An 8 mm lead leaves a motor's encoder cover through a slot, because the cover is fitted after the lead is plugged in. Something must fill that slot against dust and, for IP40, against a 1 mm wire, at up to 100 °C.

- The cover's wall is 2 mm thick. The slot is 9.8 mm wide, ends in a half round about the lead, and is open at the cover's rim, 17.4 mm from the lead's axis.
- Outside, the cover has half a collar on the far side of the lead: 13.2 mm across, 3 mm high.
- Inside, the lead carries a hexagonal sleeve, 10.8 mm across flats, one corner toward the rim.
- At the rim, a spigot of the bracket rises 2 mm inside the wall. A seal, 2 mm high and pressed to 1.6 mm, runs through, in a channel that starts 0.85 mm in from the wall's outer face.
- The part slides down the lead before the cover comes on.

Silicone can stretch over the lead and still seal at 100 °C, so one moulded piece does it all. Its hole is 7.8 mm for the 8 mm lead, and its web 10.2 mm wide for the 9.8 mm slot. Round the lead the rubber goes from 1.2 to 0.9 mm, a squeeze of a quarter.

The web is 2 mm thick, like the wall, between two 1 mm lips that grip it like a sash. The outer lip is 13.2 mm wide and runs down to the rim. The inner one is shorter: it starts 0.5 mm past the sleeve's corner and stops 0.5 mm above the spigot. At the foot, the web is cut away 1.6 mm high behind a 0.85 mm skin, so the seal runs through unbroken.

On the rim's side of the lead stands the missing half of the collar, 3 mm high.

The part in build123d (millimetres):

```python
"""Encoder grommet. The origin is on the lead's axis, at the wall's outer face; Z points outward, and -Y toward the cover's rim."""

from math import cos, radians
from build123d import *

STACK_AT = 12.3
SHEET_T, SHEETS = 0.35, 100  # the motor's stator sheets: their stack sets where the cover starts
END_SHEETS = 5  # more sheets at each end of the stack
TEETH_L, END_L = SHEET_T * SHEETS, SHEET_T * END_SHEETS
TEETH_AT = STACK_AT + END_L
TEETH_END = TEETH_AT + TEETH_L
REAR_AT = TEETH_END + END_L
REAR_L = 11.5
COVER_AT = REAR_AT + REAR_L
DECK_H = 2
RUBBER_SQUEEZE = 0.2
MOULD_R = 0.5
BLEND_R = 0.8
COVER_WALL, COVER_LIP, REBATE_DEPTH = 2, 0.85, 1.6
SIGNAL_D, SIGNAL_AT = 8, 79.7
EXIT_R, EXIT_H, SLOT_R, GROMMET_T = 6.6, 3, 4.9, 1
EXIT_Z = SIGNAL_AT - COVER_AT
SIGNAL_STOP = dict(cable_d=SIGNAL_D, flats=10.8, length=2.5)
DOWN = (Align.CENTER, Align.CENTER, Align.MAX)


def level(z):
    return Plane.XY.offset(z)


def rounded(*corners):
    """An outline from corners (x, y) or (x, y, radius)."""
    with BuildSketch() as outline:
        Polygon(*[c[:2] for c in corners], align=None)
        for c in (c for c in corners if len(c) == 3):
            fillet(outline.vertices().sort_by_distance(c[:2])[0], c[2])
    return outline.sketch


def half_section(*corners):
    """A section to revolve about Z, from corners (r, z) or (r, z, radius)."""
    return Plane.XZ * rounded(*corners)


ahead, clear = (Align.CENTER, Align.MAX), SIGNAL_STOP["flats"] / 2 / cos(radians(30)) + 0.5
with BuildPart() as collar:
    revolve(half_section((0, 0), (EXIT_R + 1, 0), (EXIT_R + 1, GROMMET_T), (EXIT_R - 0.3, GROMMET_T, BLEND_R), (EXIT_R - 0.3, EXIT_H, BLEND_R), (0, EXIT_H)), Axis.Z)
    Box(2 * EXIT_R, EXIT_Z, EXIT_H, align=(*ahead, Align.MIN), mode=Mode.INTERSECT)
with BuildPart() as part:
    # web that fills the cover's slot
    with BuildSketch():
        Circle(SLOT_R + RUBBER_SQUEEZE)
        Rectangle(2 * (SLOT_R + RUBBER_SQUEEZE), EXIT_Z, align=ahead)
    extrude(amount=-COVER_WALL)
    with Locations((0, -EXIT_Z, -COVER_LIP)):
        Box(2 * EXIT_R, 2 * REBATE_DEPTH, COVER_WALL, align=DOWN, mode=Mode.SUBTRACT)
    # lips outside and inside the wall
    with BuildSketch():
        Rectangle(2 * EXIT_R, EXIT_Z, align=ahead)
    extrude(amount=GROMMET_T)
    fillet(part.edges().group_by(Axis.Z)[-1].filter_by(Axis.Y), MOULD_R)
    with BuildSketch(level(-COVER_WALL)):
        with Locations((0, -clear)):
            Rectangle(2 * SLOT_R + 1.8, EXIT_Z - clear - DECK_H - 0.5, align=ahead)
    extrude(amount=-GROMMET_T)
    # the collar's half on the rim's side, blended into the outer lip
    add(collar.part)
    Hole((SIGNAL_D - RUBBER_SQUEEZE) / 2)

result = part.part
```
